Two of these carry the door of an outdoor cabinet, which makes 4,000 a year. Along the hinge axis, starting from the outer face of the first ear, the pin passes a 1.9 mm ear, a 45 mm space that holds a 44 mm wide knuckle of 4.3 mm bore, and a second 1.9 mm ear ending at 48.8 mm; the ears' holes are 4.3 mm before about 0.08 mm of powder on every surface. It sits outside the door's seal in rain, the nearest wall is 5.3 mm from the axis, the door turns through 130°, and a push on the open door loads one hinge with up to 520 N across the pin.

The pin stays wet, and a coat would wear off in the knuckle, so it is stainless steel 304, passivated. At 4,000 a year cold heading from wire suits it: one blow forms the head, and the clip's groove is rolled, with hardly any waste.

The diameter is 4 mm. The coated ears close to about 4.14 mm, so it still slides in. The 520 N is shared by two ears, which gives 260 / 12.6 = 21 MPa of shear.

A 6 mm head, 1.5 mm thick, holds one end and a standard clip for a 3.2 mm groove the other. Head and clip both stay within the 5.3 mm to the wall. The groove starts 49.3 mm from the head, 0.5 mm beyond the bare ears, so their coat doesn't jam the clip. It is 0.65 mm wide, and 1.5 mm of pin remains beyond it, with a chamfer to lead through the holes.

The part in OpenSCAD (millimetres):

```openscad
// Hinge pin.

$fn = 96;

PIN_D = 4;
PIN_HEAD = 6;
PIN_HEAD_T = 1.5;
PIN_GROOVE = 3.2;  // DIN 6799 clip
PIN_GROOVE_W = 0.65;
PIN_TIP = 1.5;
LEAF_WIDE = 44;
BRACKET_T = 1.9;
BRACKET_SPAN = LEAF_WIDE + 1;
PIN_LONG = BRACKET_SPAN + 2 * BRACKET_T + 0.5;

grip = PIN_LONG;

module pin() {
    tip_z = grip + PIN_GROOVE_W;
    top_z = tip_z + PIN_TIP;
    chamfer = (PIN_D - PIN_GROOVE) / 2;

    rotate_extrude()
        polygon([
            [0, -PIN_HEAD_T],
            [PIN_HEAD / 2, -PIN_HEAD_T],
            [PIN_HEAD / 2, 0],
            [PIN_D / 2, 0],
            [PIN_D / 2, grip],
            [PIN_GROOVE / 2, grip],
            [PIN_GROOVE / 2, tip_z],
            [PIN_D / 2, tip_z],
            [PIN_D / 2, top_z - chamfer],
            [PIN_D / 2 - chamfer, top_z],
            [0, top_z]
        ]);
}

pin();
```
